Screws poured through a feeder's lid must all land in its hopper, which is narrower than the lid's opening. Two of these pieces, one at each side, guide them in: 400 a year.

Take x from the hopper's middle, y back from its front wall and z up from its rim. The side walls' top edges lie at x 39.5 to 41, z 0. The front wall is upright and goes on above the rim. At the rear a sloping plate covers the drum. Its upper face leaves rim height at y 30 and climbs backward at 30°. The piece is welded to all three.

The opening above is 111 wide. The lowest part of the feeder's top is at z 26. The load is a handful of M3 screws at a time. No screw may lodge on the piece or slip past its edge.

The piece is a flat plate of 1.5 mm stainless steel 304, laser cut and tumbled. It needs no fold: all its edges are straight, and three of them are welded. One shape serves both sides, turned over.

It leans out at 50° to the horizontal, steep enough for screws to slide. It is 30 mm up the slope, so it rises 23 mm and ends about 2 mm under the feeder's top. Its inner face ends at x 58.6, 3 mm outside the opening's edge.

The front edge is square and lies on the upright wall. The rear edge follows the sloping plate: for each mm up the cheek it runs back sin 50° / tan 30° = 1.33 mm. The plate is therefore 30 mm long at its foot and 69.8 at the top. Corners have a 1 mm radius.

CAD program (OpenSCAD, mm):

```openscad
// Hopper cheek, drawn flat: x runs up the slope from its foot, y back from the front wall, and z = 0 is the middle of its thickness.

$fn = 96;

SHELL = 1.5;
BELT_WIDTH = 15;
BELT_Z = 15;
BULKHEAD_Y = 78;
DRUM_STAND_Y = 155;
DRUM_LENGTH = 34;
HOPPER_FALL = 30;
FLARE = 50;
FLARE_LENGTH = 30;

IDLER_SEAT = BELT_Z - BELT_WIDTH / 2 - 1.5;
HOPPER_Y = [BULKHEAD_Y + SHELL, DRUM_STAND_Y - IDLER_SEAT - DRUM_LENGTH - 1];
HOPPER_BACK = HOPPER_Y[1] - SHELL;
FLARE_RUN = sin(FLARE) / tan(HOPPER_FALL);  // along y for each mm up the cheek

module hopper_cheek() {
    foot = HOPPER_BACK - HOPPER_Y[0] - SHELL / sin(HOPPER_FALL);
    corner_radius = 1;

    linear_extrude(SHELL, center = true)
        offset(r = corner_radius)
            offset(delta = -corner_radius)
                polygon([
                    [0, 0],
                    [FLARE_LENGTH, 0],
                    [FLARE_LENGTH, foot + FLARE_LENGTH * FLARE_RUN],
                    [0, foot]
                ]);
}

hopper_cheek();
```
